Needed: 80 a year of the plate that joins a prosthetic hand to its forearm and lets it roll. Datum: roll axis at the seam, z toward the hand, y toward its back.

- It turns in a collar with a 32.6 mm opening, bevelled 1 mm below, underside at z -3.2, and a 48 mm bore under that. Teeth for the release button widen the opening to 41.4 mm over two thirds of its round. The forearm is cut to suit the plate, but below z -8 leaves only 35 mm across, shared with a cable.
- The hand's bore is 32.3 mm and 9.9 deep, with two keys 7.6 wide from x ±14.5, above z 1.2.
- Three M2.5 screws enter at 35, 145 and 185 degrees from x, dipping 9 degrees, near z 4.5.
- A release button, 11 mm wide and 16 beyond y 12, slides 2 mm inward from y 7 against a spring at z 3.6. Below z 0 its teeth spread to 19 mm, and they reach down to z -3.2.
- An eight-pin plug has a body of 12.9 x 6.9 x 8 mm, its top at z 0, y -2.3, and a nose that reaches z 6. Its 15.6 x 7.4 header comes from above.
- Load: 80 N sideways, 100 mm above the seam.

The load puts 80 x 0.1 = 8 N m on the plate, and the button's slot cuts away one side of the boss that carries it. What is left of the boss still passes all of it on to the flange, so both must bear it. The flange is 47.4 mm across, 2 mm thick at the rim and 4.6 mm at the hub, with a 1 mm fillet at the boss that the collar's bevel clears.

A ring under the flange, 34 mm outside and 8.5 mm deep, bridges the slot and stays inside the cable's room. The boss is 32 mm across and rises 12.4 mm from the flange, to z 9, with two 8 mm keyways.

PA12 is sintered with the boss upright, which forms slot, keyways and plug seat in one piece. Screws that come out for service would wear threads in nylon, so the three holes are 3.5 mm for brass inserts. A 3 mm stud centres the button's spring. The stress at the slot's corners is still to be tested.

The part in CadQuery (millimetres):

```python
"""Clutch plate."""

import math
import cadquery as cq

PLAY = 0.3
COLLAR_R = 27.5
COLLAR_TOP = 3.2
COLLAR_BORE = 24
BOSS_R, BOSS_H, BOSS_ROOT, WELL_W, WELL_T = 16, 9, 1, 16.4, 11.6
FLANGE_R, FLANGE_RIM, FLANGE_T, FLANGE_HUB_R, FLANGE_PLAY = COLLAR_BORE - PLAY, 2, 4.6, 17, 0.2  # the flange thickens from its rim to its hub
RIB_R, RIB_Z = 11.5, -16.5  # a ring under the flange bridges the button's slot
BUTTON_W = 11
TAB_W = 16
TAB_START = 12
BUTTON_BACK = 7
BUTTON_TRAVEL = 2
KEY_W, KEY_X, KEY_Z = 8, 14.3, 1.2
HAND_SCREWS, HAND_SCREW_Z, HAND_SCREW_SLOPE = [(21.9, 35), (21.9, 145), (20.3, 185)], 6.5, 9  # radius of the seat and angle; height at the palm's face
HAND_SCREW_L = 12
INSERT_D = 3.5
INSERT_L = 5.7
PLUG_Y = -2.3
PLUG_W = 12.9
PLUG_T = 6.9
PLUG_BODY = 8


def sin(angle):
    return math.sin(math.radians(angle))


def cos(angle):
    return math.cos(math.radians(angle))


def tan(angle):
    return math.tan(math.radians(angle))


def polar(radius, angle):
    return radius * cos(angle), radius * sin(angle)


def tile(length, width, radius, z0, z1, y=PLUG_Y):
    body = cq.Workplane("XY", origin=(0, y, z0)).rect(length, width).extrude(z1 - z0)
    return body.edges("|Z").fillet(radius) if radius else body


def radial(radius, angle, z, slope=0):
    return cq.Plane(origin=(*polar(radius, angle), z), normal=(*polar(1, angle), tan(slope)))


HAND_SCREW_PLACES = [radial(radius, angle, HAND_SCREW_Z - (COLLAR_R - radius) * tan(HAND_SCREW_SLOPE), HAND_SCREW_SLOPE) for radius, angle in HAND_SCREWS]
FLANGE_TOP = -COLLAR_TOP - FLANGE_PLAY
BUTTON_STOP, BUTTON_AXIS_Z = BUTTON_BACK - BUTTON_TRAVEL, 3.6


def under_flange(radius):
    """The height of the flange's conical underside."""
    return FLANGE_TOP - FLANGE_T + (FLANGE_T - FLANGE_RIM) * (radius - FLANGE_HUB_R) / (FLANGE_R - FLANGE_HUB_R)


under = under_flange(FLANGE_HUB_R)
plate = (
    cq.Workplane("XZ")
    .moveTo(0, under)
    .lineTo(RIB_R, under)
    .lineTo(RIB_R, RIB_Z)
    .lineTo(FLANGE_HUB_R, RIB_Z)
    .lineTo(FLANGE_HUB_R, under)
    .lineTo(FLANGE_R, under_flange(FLANGE_R))
    .lineTo(FLANGE_R, FLANGE_TOP)
    .lineTo(BOSS_R + BOSS_ROOT, FLANGE_TOP)
    .tangentArcPoint((BOSS_R, FLANGE_TOP + BOSS_ROOT), relative=False)
    .lineTo(BOSS_R, BOSS_H)
    .lineTo(0, BOSS_H)
    .close()
    .revolve(360, (0, 0, 0), (0, 1, 0))
    .edges(">Z")
    .chamfer(0.6)
)

# Seat of the plug, and the well that the hand's header enters
plate = (
    plate.union(tile(PLUG_W + 3.4, PLUG_T + 3.4, 1.5, -PLUG_BODY - 1.2, FLANGE_TOP))
    .cut(tile(PLUG_W + PLAY, PLUG_T + PLAY, 0, -PLUG_BODY, 0))
    .cut(tile(PLUG_W - 1.4, PLUG_T - 0.8, 1, -12, 0))
    .cut(tile(WELL_W, WELL_T, 1.5, -0.6, BOSS_H, y=PLUG_Y - 0.6))
)

# Slot of the release button, with the spring's stud; keyways; holes for the inserts
for width, start in ((BUTTON_W, BUTTON_STOP), (TAB_W, TAB_START - BUTTON_TRAVEL - PLAY), (2 * BOSS_R, TAB_START + PLAY)):
    plate = plate.cut(
        cq.Workplane("XY", origin=(0, start, FLANGE_TOP))
        .box(width + 2 * PLAY, 20 - start, BOSS_H - FLANGE_TOP, centered=(True, False, False))
    )
plate = plate.union(cq.Workplane("XZ", origin=(0, BUTTON_STOP, BUTTON_AXIS_Z)).circle(3 / 2).extrude(-1.8))
plate = plate.cut(
    cq.Workplane("XY", origin=(0, 0, KEY_Z))
    .rarray(KEY_X + 20, 1, 2, 1)
    .rect(20 - KEY_X, KEY_W)
    .extrude(BOSS_H - KEY_Z)
)
for place in HAND_SCREW_PLACES:
    plate = plate.cut(
        cq.Workplane(place)
        .workplane(offset=-HAND_SCREW_L - 0.5)
        .circle(INSERT_D / 2)
        .extrude(INSERT_L + 0.5 + 2)
    )

result = plate
```
